This part carries everything on a 37 g indoor racing quadcopter and guards its four 40 mm propellers; 1,000 are needed a year. Measured from the middle of its floor face, the motors stand 26.5 mm sideways and 26.5 mm fore or aft, on faces 6.6 mm up, each with three M1.4 threads on a 6.6 mm circle, one straight outboard; a shaft end with its clip, 2 mm across, stands 0.9 mm below each motor's face. Blade tips turn 16.4 to 17.5 mm up. A 28.5 mm square circuit board, turned 45°, lies 12.2 mm up in four grommets (2.5 mm bore, 3.4 mm high), 18.4 mm ahead, behind and to each side; a camera mount's feet, 1.5 mm thick, rest above them at 14.2 mm, each under a 1.4 x 5 mm thread-forming screw. The cell needs a 16.3 x 6.3 mm slot, enters from the rear and ends 23.5 mm ahead of centre, under a foam pad of 15 x 7.5 x 2.5 mm. Its plug, 6.6 x 4 mm, hangs from the board on soldered leads and must drop through ahead of the rear grommet as the board is fitted. Each motor lifts 0.35 N; wall hits bring 0.46 J.

Thrust is small, so the wall hits choose the material: polypropylene, which bends far and springs back. One injection moulding replaces joints that would work loose.

Each propeller gets a ring of 42.2 mm bore, about 0.8 mm thick, whose outer rim at 18.1 mm stands above the tips. Four struts of 1.9 x 2.2 mm hold each motor seat.

The posts stand on beams between the rings. Their shoulders at 11.2 mm and tops at 14.2 mm leave 3.0 mm for the 3.4 mm grommets, so the feet squeeze them. A 1.1 mm pilot hole in each post takes a thread-forming screw.

Two front hooks and a rear strap carry the cell, a braced plate stops it, and a tray above holds the foam. Hooks and strap are staggered from the tray lengthwise, so two mould halves reach both without slides. The ring bores and the cell's legs have at least 0.8° of draft.

The part in CadQuery (millimetres):

```python
"""Frame."""

import math
import cadquery as cq

DRAFT = 0.8
SLOPE = math.tan(math.radians(DRAFT))
ARM = 26.5
DUCT_BORE, DUCT_WALL, LIP_R = 21.1, 0.8, 22.6
DUCT_LOW, DUCT_STEP, DUCT_TOP = 11.7, 16.5, 18.1
DUCT_EDGE = 0.3
DUCT_THROAT, LIP_Z = DUCT_LOW + DUCT_EDGE, DUCT_TOP - DUCT_EDGE
DUCT_MID = DUCT_BORE + DUCT_WALL / 2
STEP_OVER, BUTTRESS = 1, 6.5  # degrees past the inner quarter: the rim's step, the end of the thick wall at a bridge
STRUT_W, STRUT_H = 1.9, 2.2
STRUT_LINE = [(4, 5.6), (12.7, 8.2), (22.2, 12.4)]  # radius, height
SEAT_R, SEAT_LOW, SEAT_TOP, SEAT_HOLE = 4.8, 4.8, 6.6, 3.4
MOTOR_PCD = 6.6
MOTOR_CLEAR = 1.6
BRIDGE_W, BRIDGE_FLARE, BRIDGE_SPAN, BRIDGE_TOP = 1.7, 4.2, 9.8, 14.8
CORE_OUT, CORE_D, CORE_DEEP = 3.7, 1.5, 2.2  # blind holes from below, against sink at the bridges' ends
REAR_BRIDGE_Y, REAR_BRIDGE_W, REAR_BRIDGE_LOW = 28.8, 2.6, 16.2
ARCH_W, ARCH_R, HAUNCH = 9.2, 2.2, 1.2  # the rear bridge's underside sweeps down into the ducts
MARK_D, MARK_DEEP, MARK_OUT, STRUT_MARK = 1.2, 0.1, 2.4, 18.8  # seats of the ejector pins on bridges and struts
POST_SQUARE = 26  # the standard pattern of whoop boards
POST = POST_SQUARE / math.sqrt(2)
POST_LOW, POST_SHOULDER, POST_TOP = 9.2, 11.2, 14.2
POST_BASE, POST_PIN, POST_PILOT, POST_DEEP = 4.2, 2.6, 1.1, 4.2
BEAM_W, BEAM_H, BEAM_LOW = 1.4, 1.4, 9.6
CROSS_BEAM = [(-6.55, DUCT_LOW), (-3.4, BEAM_LOW), (3.4, BEAM_LOW), (6.55, DUCT_LOW)]  # underside, from duct to duct
POST_ARM = [(POST + 1.5, BEAM_LOW), (22.5, BEAM_LOW), (ARM, DUCT_LOW)]  # underside, from post to bridge
REAR_ARM = [(POST + 1.5, BEAM_LOW), (24.2, BEAM_LOW), (25, 10.4), (25.3, 15), (26.3, 15.9), (28, REAR_BRIDGE_LOW)]
REAR_ARM_TOP = [(28, LIP_Z - 0.2), (24, 17.2), (23.6, BEAM_LOW + BEAM_H), (POST + 1.5, BEAM_LOW + BEAM_H)]
REAR_ARM_BENDS = (2.4, 1)  # radii of its back, above and below
SLOT_W, SLOT_H, HOOK_T, HOOK_IN = 16.3, 6.3, 1, 1.5  # the front legs end in hooks; a strap joins the rear ones under the cell
HOLDER_WALL, RAIL_LOW, BAR_T, HOOK_ROOT = 1.1, 6, 1, 0.3
BAR_LOW = HOOK_T + SLOT_H
HOLDER_TOP = BAR_LOW + BAR_T
BAR_Y, BAR_W, BAR_HALF, WEB_Y = 13, 1.4, 11, 10.2  # the front cross bar, and the webs from rails to skirts
REAR_BAR_Y = 9.2  # behind it the holder is open, and the cell's plug drops through
RAIL_END = BAR_Y + BAR_W / 2
PAD_L = 15
PAD_W = 7.5
PAD_SEAT = 1.55
PAD_PLAY = 0.2
TRAY_WALL = 0.8
TRAY = (SLOT_W + HOLDER_WALL, PAD_W + PAD_PLAY + 2 * TRAY_WALL, PAD_SEAT + TRAY_WALL)
STOP_Y, STOP_W, STOP_TIP, STOP_T, STOP_LOW, KEEL_T = 23.5, 4, 1.8, 1, 5.2, 1.1  # the cell is pushed home against a stop under the front bridge
KEEL = [(POST + 1.6, BEAM_LOW + 0.2), (STOP_Y + 0.2, BAR_LOW + 0.3), (STOP_Y + 0.2, STOP_LOW + 0.6), (STOP_Y + STOP_T, STOP_LOW + 0.6), (ARM + 0.6, DUCT_LOW + 0.2), (STOP_Y - 1, BEAM_LOW + 0.6)]
LEG_Y, LEG_W = 6.5, 2.6
SKIRT_AT, SKIRT_W, SKIRT_LOW = 43.5, 6.9, 4  # degrees from the x axis, width, lower edge


def polar(radius, angle):
    return radius * math.cos(math.radians(angle)), radius * math.sin(math.radians(angle))


def radial_plane(angle, offset=0):
    """The upright plane whose x is the radius at that angle, through the z axis or offset from it."""
    return cq.Plane((*polar(offset, angle - 90), 0), (*polar(1, angle), 0), (*polar(1, angle - 90), 0))


def turned(body, angle):
    return body.rotate((0, 0, 0), (0, 0, 1), angle)


def trapezoid(middle, low, high, low_w, high_w):
    return [(middle - high_w / 2, high), (middle - low_w / 2, low), (middle + low_w / 2, low), (middle + high_w / 2, high)]


def bore_at(z):
    return DUCT_BORE + (z - DUCT_THROAT) * SLOPE


def duct_section(kind, angle):
    """The duct's wall as radius and height: flared, thick at a bridge, or low toward the centre."""
    out = DUCT_BORE + DUCT_WALL
    start = (
        cq.Workplane(radial_plane(angle))
        .moveTo(DUCT_BORE + 0.2, DUCT_LOW)
        .lineTo(DUCT_BORE, DUCT_THROAT)
        .lineTo(bore_at(DUCT_STEP), DUCT_STEP)
    )
    if kind == "low":
        return start.lineTo(out + 0.08, DUCT_STEP).lineTo(out + 0.16, DUCT_LOW).close()
    lip = (
        start.radiusArc((out, DUCT_TOP), 2.6)
        .lineTo(LIP_R - DUCT_EDGE, DUCT_TOP)
        .radiusArc((LIP_R, LIP_Z), DUCT_EDGE)
    )
    if kind == "thick":
        return lip.lineTo(LIP_R + 0.1, DUCT_LOW).close()
    return lip.radiusArc((out + 0.07, DUCT_STEP - 0.8), -4.6).lineTo(out, DUCT_LOW).close()


def strut():
    """One curved strut along +x; its outer end shows as a bump under the duct."""
    path = cq.Edge.makeThreePointArc(*[cq.Vector(r, 0, z) for r, z in STRUT_LINE])
    across = cq.Vector(0, 1, 0)
    tangent = path.tangentAt(0)
    radius = path.radius()
    bar = (
        cq.Workplane(cq.Plane(path.positionAt(0), tangent.cross(across), tangent))
        .ellipse(STRUT_H / 2, STRUT_W / 2)
        .revolve(math.degrees(path.Length() / radius), (radius, 0, 0), (radius, 1, 0))
    )
    room = (
        cq.Workplane("XZ")
        .polyline([
            (SEAT_R - 0.4, SEAT_LOW + 0.1), (SEAT_R + 1, SEAT_LOW - 0.2), (DUCT_MID - 1, SEAT_LOW), (DUCT_MID + 0.1, DUCT_LOW - 1),
            (DUCT_MID + 0.35, DUCT_THROAT), (DUCT_MID + 0.35, DUCT_STEP), (SEAT_R + 1.4, SEAT_TOP + 1.4), (SEAT_R - 0.1, SEAT_TOP - 0.1), (SEAT_R - 0.4, SEAT_TOP - 0.1),
        ])
        .close()
        .revolve(360, (0, 0, 0), (0, 1, 0))
    )
    mark = (STRUT_MARK - STRUT_LINE[0][0]) / (STRUT_LINE[-1][0] - STRUT_LINE[0][0])
    up = path.tangentAt(mark).cross(across)
    seat = cq.Plane(path.positionAt(mark) + up * (STRUT_H / 2 - 2 * MARK_DEEP), across, up)
    pin = cq.Solid.makeCone(MARK_D / 2, MARK_D / 2 + 0.7, 1).moved(seat.location)
    return bar.intersect(room).cut(cq.Workplane(obj=pin))


def duct(rear):
    """A duct on the +x side, about its own axis, with its struts, motor seat and the skirt beside the cell."""
    inner = 180 if rear else 90  # where the quarter that faces the centre begins
    ends = [inner - BUTTRESS, inner - STEP_OVER, inner + 90 + STEP_OVER, inner + 90 + BUTTRESS]
    if rear:
        runs = [("low", ends[1], ends[2]), ("thick", ends[2], ends[3]), ("flared", ends[3], ends[1] + 360)]
    else:
        runs = [("thick", ends[0], ends[1]), ("low", ends[1], ends[2]), ("thick", ends[2], ends[3]), ("flared", ends[3], ends[0] + 360)]
    ring = cq.Workplane()
    for kind, start, end in runs:
        ring = ring.union(duct_section(kind, start).revolve(end - start, (0, 0, 0), (0, 1, 0)))

    lean = (DUCT_LOW - SKIRT_LOW) * SLOPE
    skirt = (
        cq.Workplane("XZ")
        .polyline([(DUCT_BORE + 0.2, DUCT_LOW), (DUCT_BORE + 0.2 + lean, SKIRT_LOW), (DUCT_BORE + 1.1, SKIRT_LOW), (DUCT_BORE + 1.1 + lean, DUCT_LOW)])
        .close()
        .revolve(360, (0, 0, 0), (0, 1, 0))
    )
    corners = [(-SKIRT_W / 2, DUCT_LOW + 1), (0.3 - SKIRT_W / 2, SKIRT_LOW + 0.1), (0, SKIRT_LOW + 0.5), (SKIRT_W / 2 - 0.3, SKIRT_LOW + 0.1), (SKIRT_W / 2, DUCT_LOW + 1)]
    side = cq.Sketch().polygon(corners + corners[:1]).vertices("<Y").fillet(0.7)
    ring = ring.union(
        skirt.intersect(cq.Workplane(radial_plane(270 + (SKIRT_AT if rear else -SKIRT_AT))).placeSketch(side).extrude(ARM))
    )

    bar = strut()
    for angle in (0, 90, 180, 270):
        ring = ring.union(turned(bar, angle))
    seat = (
        cq.Workplane("XY", origin=(0, 0, SEAT_LOW))
        .circle(SEAT_R)
        .circle(SEAT_HOLE / 2)
        .polarArray(MOTOR_PCD / 2, 0, 360, 3)
        .circle(MOTOR_CLEAR / 2)
        .extrude(SEAT_TOP - SEAT_LOW)
    )
    return ring.union(seat)


def raised(line, by):
    return [(a, z + by) for a, z in reversed(line)]


def post_planes(angle):
    """The upright planes of a post's arm and of its cross beam."""
    return radial_plane(angle), radial_plane(angle + 90, POST)


def holder_outline():
    """The cell holder's top in plan: a rectangle that ends in the four skirts."""
    return (
        cq.Sketch()
        .rect(2 * BAR_HALF, 2 * RAIL_END)
        .rarray(2 * ARM, 2 * ARM, 2, 2)
        .circle(DUCT_BORE + 0.7, mode="s")
        .reset()
    )


def holder_side():
    """The rail on the +x side with its two legs: a hook in front, half of the strap behind."""
    x, lean = SLOT_W / 2, HOLDER_TOP * SLOPE
    leg_top = LEG_W + 0.3
    leg_foot = leg_top - 2 * RAIL_LOW * math.tan(math.radians(2 * DRAFT))
    side = (
        cq.Workplane("XZ")
        .polyline([(0, 0), (x + HOLDER_WALL - 0.3, 0), (x + HOLDER_WALL, 0.3), (x + HOLDER_WALL + lean, HOLDER_TOP), (x + lean, HOLDER_TOP), (x, HOOK_T + HOOK_ROOT), (x - HOOK_ROOT, HOOK_T), (0, HOOK_T)])
        .close()
        .extrude(RAIL_END, both=True)
    )
    legs = (
        cq.Workplane("YZ")
        .polyline([
            (-RAIL_END, HOLDER_TOP),
            (-RAIL_END, RAIL_LOW),
            *trapezoid(-LEG_Y, 0, RAIL_LOW, leg_foot, leg_top),
            *trapezoid(LEG_Y, 0, RAIL_LOW, leg_foot, leg_top),
            (RAIL_END, RAIL_LOW),
            (RAIL_END, HOLDER_TOP),
        ])
        .close()
        .extrude(2 * x)
    )
    gap = cq.Workplane("XY", origin=(0, -LEG_Y, 0)).box(SLOT_W - 2 * HOOK_IN, 2 * LEG_W, HOOK_T, centered=(True, True, False))
    return side.intersect(legs).cut(gap)


def cell_stop():
    """A plate ahead of the cell, braced by a keel to the front post and the front bridge."""
    along, _ = post_planes(270)
    keel = cq.Workplane(along).polyline(KEEL).close().extrude(KEEL_T, both=True)
    draft = (
        cq.Workplane("XZ")
        .polyline(trapezoid(0, STOP_LOW, BRIDGE_TOP, KEEL_T - 2 * (BRIDGE_TOP - STOP_LOW) * SLOPE, KEEL_T))
        .close()
        .extrude(2 * ARM)
    )
    sections = [
        cq.Sketch()
        .rect(width, STOP_T + 2 * (z - STOP_LOW) * SLOPE)
        .vertices()
        .fillet(0.4)
        .moved(cq.Location((0, -STOP_Y - STOP_T / 2 - 0.05, z)))
        for z, width in ((STOP_LOW, STOP_TIP), (BEAM_LOW, STOP_W), (DUCT_LOW, STOP_W + 0.1))
    ]
    plate = cq.Workplane("XY").placeSketch(*sections).loft(ruled=True)
    return keel.intersect(draft).union(plate)


def bridge_cores():
    core = cq.Solid.makeCone(CORE_D / 2, CORE_D / 2 - 2 * CORE_DEEP * SLOPE, CORE_DEEP, cq.Vector(ARM, CORE_OUT, DUCT_LOW))
    return cq.Workplane(obj=core).mirror("XZ", union=True)


frame = duct(False).translate((ARM, -ARM, 0)).union(duct(True).translate((ARM, ARM, 0)))
frame = frame.union(holder_side())
frame = frame.union(frame.mirror("YZ"))

# cross bars over the cell, and the webs that tie the rails to the skirts
bars = (
    holder_outline()
    .rect(3 * BAR_HALF, 2 * WEB_Y, mode="s")
    .reset()
    .push([(0, BAR_W)])
    .rect(TRAY[0], 2 * RAIL_END, mode="s")
    .reset()
    .push([(0, REAR_BAR_Y)])
    .rect(TRAY[0], BAR_W)
    .reset()
)
holder_top = cq.Workplane("XY", origin=(0, 0, BAR_LOW))
frame = frame.union(holder_top.placeSketch(bars).extrude(BAR_T))

# the foam's tray, from rail to rail
tray = cq.Workplane("XY", origin=(0, 0, BAR_LOW)).box(*TRAY, centered=(True, True, False))
pad = cq.Workplane("XY", origin=(0, 0, BAR_LOW)).box(PAD_L + PAD_PLAY, PAD_W + PAD_PLAY, PAD_SEAT, centered=(True, True, False))
frame = frame.union(tray).cut(pad)
frame = frame.union(cell_stop())

# three low bridges, waisted between the ducts
bridge = (
    cq.Workplane("XY", origin=(ARM, 0, DUCT_LOW))
    .moveTo(-BRIDGE_FLARE / 2, -BRIDGE_SPAN / 2)
    .threePointArc((-BRIDGE_W / 2, 0), (-BRIDGE_FLARE / 2, BRIDGE_SPAN / 2))
    .lineTo(BRIDGE_FLARE / 2, BRIDGE_SPAN / 2)
    .threePointArc((BRIDGE_W / 2, 0), (BRIDGE_FLARE / 2, -BRIDGE_SPAN / 2))
    .close()
    .extrude(BRIDGE_TOP - DUCT_LOW)
)
cores = bridge_cores()
marks = (
    cq.Workplane("XY", origin=(ARM, 0, BRIDGE_TOP))
    .pushPoints([(0, -MARK_OUT), (0, MARK_OUT)])
    .circle(MARK_D / 2)
    .extrude(-MARK_DEEP)
)
for angle in (180, 270, 0):
    frame = frame.union(turned(bridge, angle)).cut(turned(cores, angle)).cut(turned(marks, angle))

# the high rear bridge, an arch
plan = (
    cq.Sketch()
    .push([(0, REAR_BRIDGE_Y + 0.5)])
    .rect(BRIDGE_SPAN + 2, REAR_BRIDGE_W + 1.4)
    .reset()
    .push([(0, REAR_BRIDGE_Y + REAR_BRIDGE_W / 2 + 9)])
    .circle(9, mode="s")
    .reset()
    .rarray(2 * ARM, 2 * ARM, 2, 2)
    .circle(DUCT_BORE + DUCT_WALL, mode="s")
    .reset()
)
opening = (
    cq.Workplane("XZ", origin=(0, 0, REAR_BRIDGE_LOW - 1.5 * ARCH_R))
    .rect(ARCH_W, 3 * ARCH_R)
    .extrude(-2 * ARM)
    .edges("|Y")
    .fillet(ARCH_R)
)
mark = cq.Workplane("XY", origin=(0, REAR_BRIDGE_Y, LIP_Z)).circle(MARK_D / 2).extrude(-MARK_DEEP)
arch = (
    cq.Workplane("XY", origin=(0, 0, REAR_BRIDGE_LOW - HAUNCH))
    .placeSketch(plan)
    .extrude(LIP_Z - REAR_BRIDGE_LOW + HAUNCH)
    .cut(opening)
    .cut(mark)
)
frame = frame.union(arch)

# each post stands on a beam between two ducts and an arm to their bridge
for angle in (0, 90, 180, 270):
    along, across = post_planes(angle)
    outline = REAR_ARM + REAR_ARM_TOP if angle == 90 else POST_ARM + raised(POST_ARM, BEAM_H)
    arm = cq.Sketch().polygon(outline + outline[:1])
    top_w = BEAM_W
    if angle == 90:
        for corner, radius in zip(REAR_ARM_TOP[1:], REAR_ARM_BENDS):
            arm = arm.reset().vertices(cq.selectors.NearestToPointSelector((*corner, 0))).fillet(radius)
        arm = arm.reset()
        top_w = BEAM_W - 2 * (DUCT_TOP - BEAM_LOW) * SLOPE
    width = cq.Workplane(across).polyline(trapezoid(0, BEAM_LOW, DUCT_TOP, BEAM_W, top_w)).close().extrude(POST)
    frame = frame.union(cq.Workplane(along).placeSketch(arm).extrude(BEAM_W, both=True).intersect(width))
    beam = cq.Workplane(across).polyline(CROSS_BEAM + raised(CROSS_BEAM, BEAM_H)).close().extrude(BEAM_W / 2, both=True)
    frame = frame.union(beam)

post = (
    cq.Workplane("XZ", origin=(POST, 0, 0))
    .polyline([
        (0, POST_LOW),
        (POST_BASE / 2, POST_LOW),
        (POST_BASE / 2, POST_SHOULDER),
        (POST_PIN / 2, POST_SHOULDER),
        (POST_PIN / 2 - 0.04, POST_TOP - 0.3),
        (POST_PIN / 2 - 0.15, POST_TOP),
        (0, POST_TOP),
    ])
    .close()
    .revolve(360, (0, 0, 0), (0, 1, 0))
)
pilot = cq.Workplane(
    obj=cq.Solid.makeCone(
        POST_PILOT / 2 - POST_DEEP * SLOPE / 2,
        POST_PILOT / 2 + POST_DEEP * SLOPE / 2,
        POST_DEEP,
        cq.Vector(POST, 0, POST_TOP - POST_DEEP),
    )
)
for angle in (0, 90, 180, 270):
    frame = frame.union(turned(post, angle)).cut(turned(pilot, angle))

result = frame
```
